A prosthetic wrist is turned by hand against friction, which a wave washer provides. A part is needed that seats this washer and protects it when the hand is pulled or tilted.

- It slides on a 24.94 mm spigot and rests on a circlip for a 25 mm shaft.
- The circlip's upper face lies 3 mm below a flat steel shim of 35 mm outside diameter.
- The washer is 32 x 25.2 x 0.4 mm, 3.8 mm high when free, and gives 89 N at 2 mm, the height at which it must work.
- The washer may never carry more than 100 N.
- Bending of up to 3 N m at the wrist tries to lift the hand on one side.
- The surrounding bore is 36 mm and does not turn with the spigot.
- Sweat and damp reach it.
- Quantity: 100 a year.

The washer needs a floor under it and a solid stop beside it, so the part is a shallow cup, turned from 303 stainless because of the damp.

Three millimetres less the washer's 2 mm leaves a 1 mm floor. The rim stands 2.85 mm high, 0.15 mm short of the shim. The washer's rate is 89/(3.8 - 2) = 49 N/mm, so when the rim touches it carries 89 + 0.15 x 49 = 96 N. Any further pull goes through the rim into the circlip.

The outside is 35 mm, the same as the shim, and clears the fixed bore by 0.5 mm. The inside is 32.6 mm, which gives the washer 0.3 mm a side to spread as it flattens and leaves a rim 1.2 mm thick. The hole is 25 mm, an easy slide on the spigot.

CAD program (FreeCAD, mm):

```python
"""Spring cup."""

import FreeCAD as App
import Part
from FreeCAD import Vector

SPIGOT = 25
WRIST_BUSH_FLANGE = 35
WAVE_HIGH = 2
SPRING_CUP_BORE, SPRING_CUP_FLOOR, WRIST_LIFT = 32.6, 1, 0.15  # pulled so far, the hand hangs on the cup's rim, not on the wave washer


def turned(*side):
    """A solid of revolution about z through (radius, z) corners."""
    points = [Vector(r, 0, z) for r, z in side]
    face = Part.Face(Part.makePolygon(points + points[:1]))
    return face.revolve(Vector(0, 0, 0), Vector(0, 0, 1), 360)


SPRING_CUP_RIM = SPRING_CUP_FLOOR + WAVE_HIGH - WRIST_LIFT
SPRING_CUP_SIDE = [(WRIST_BUSH_FLANGE / 2, 0), (WRIST_BUSH_FLANGE / 2, SPRING_CUP_RIM), (SPRING_CUP_BORE / 2, SPRING_CUP_RIM), (SPRING_CUP_BORE / 2, SPRING_CUP_FLOOR), (SPIGOT / 2, SPRING_CUP_FLOOR), (SPIGOT / 2, 0)]

cup = turned(*SPRING_CUP_SIDE)

result = cup
Part.show(result)
```
